Between two uprights of a dispenser's table, whose facing sides stand 1,076 mm apart, a cross rail carries the lengthwise rails of the deck. One M8 bolt comes through each upright on the rail's centre line and reaches 17 mm into its end. At the upper level the lengthwise rails cross it 71, 511 and 951 mm from one end, at the lower level at 291 and 731 mm, and each is bolted down from above. In the middle one of the table's three frames a further post stands against the side of both rails, 511 mm from the same end. One M8 bolt holds it to each rail's side slot, and it takes the deck's load there. The worst rail sees 350 N near its middle and should sag no more than about 1 mm. The room is damp, and 90 are needed a year.

Sag near the middle decides the section. Slotted 45 mm aluminium profile has a second moment of about 137,000 mm⁴. With 350 N at mid-span it sags 350 x 1,076³/(48 x 70,000 x 137,000) = 0.95 mm, and the stress is only 15 MPa.

The slots settle the rest. Nuts slide along the top slot to wherever a lengthwise rail crosses, and along a side slot to the middle post, so one piece serves both levels and all three frames and needs no cross holes.

That leaves a saw cut to 1,076 mm and an M8 thread in the core at each end. The threads are 24 mm deep, so a bolt that reaches in 17 mm never bottoms before the joint is tight. The profile is anodised against the damp.

CAD program (build123d, mm):

```python
"""Bearer: the cross rail, drawn standing on one end, with its length along z. Its four sides are alike, so any slot can be the top one."""

import math
from build123d import *

P = 45
HALF = P / 2
SLOT, LIP, SLOT_DEPTH, CORE = 10, 4.5, 13.5, 6.8
FAR_X, NEAR_X = -533.5, 565  # middles of the table's two top side members; the near one is 90 wide, and its upright stands under the outer half
POST_X = (FAR_X, NEAR_X + HALF)
BEARER_L = POST_X[1] - POST_X[0] - P
WAYS = {"+X": (1, 0, 0), "-X": (-1, 0, 0), "+Y": (0, 1, 0), "-Y": (0, -1, 0), "+Z": (0, 0, 1), "-Z": (0, 0, -1)}
DOWN = (Align.CENTER, Align.CENTER, Align.MAX)
CUT = Mode.SUBTRACT


def at(x=0, y=0, z=0, up="+Z", along=None):
    """A place whose z axis points the way up, and whose x axis the way along."""
    return Plane((x, y, z), WAYS[along or ("+Y" if up[1] == "X" else "+X")], WAYS[up]).location


def drill(places, d, depth):
    with Locations(*places):
        Cylinder(d / 2, depth, align=DOWN, mode=CUT)


def profile_section(wide=False):
    """45 x 45, as used here, or 90 x 45 with a middle cell."""
    centres = (-HALF, HALF) if wide else (0,)
    half_slot = [(HALF + 1, SLOT / 2), (HALF - LIP, SLOT / 2), (HALF - LIP, 11.5), (13, 11.5), (HALF - SLOT_DEPTH, 7.5)]
    with BuildSketch() as section:
        RectangleRounded(P * len(centres), P, 3)
        for x in centres:
            for angle in (0, 90, 180, 270):
                if x * math.cos(math.radians(angle)) > -1:
                    with Locations(Location((x, 0), angle)):
                        Polygon(*[(a, -b) for a, b in half_slot], *half_slot[::-1], align=None, mode=CUT)
            with Locations((x, 0)):
                Circle(CORE / 2, mode=CUT)
            with Locations(*[(x + a, b) for a in (-17, 17) for b in (-17, 17) if a * x >= 0]):
                RectangleRounded(8, 8, 1.5, mode=CUT)
        if wide:
            cell = [(9.5, -20), (9.5, -12), (15, -6.5), (15, 6.5), (9.5, 12), (9.5, 20)]
            Polygon(*cell, *[(-a, -b) for a, b in cell], align=None, mode=CUT)
    return section.sketch


def end_threads(length, centres=(0,), depth=24):
    drill([at(x, 0, z, up) for x in centres for z, up in ((0, "-Z"), (length, "+Z"))], 8, depth)


with BuildPart() as bearer:
    extrude(profile_section(), BEARER_L)
    end_threads(BEARER_L)

result = bearer.part
```
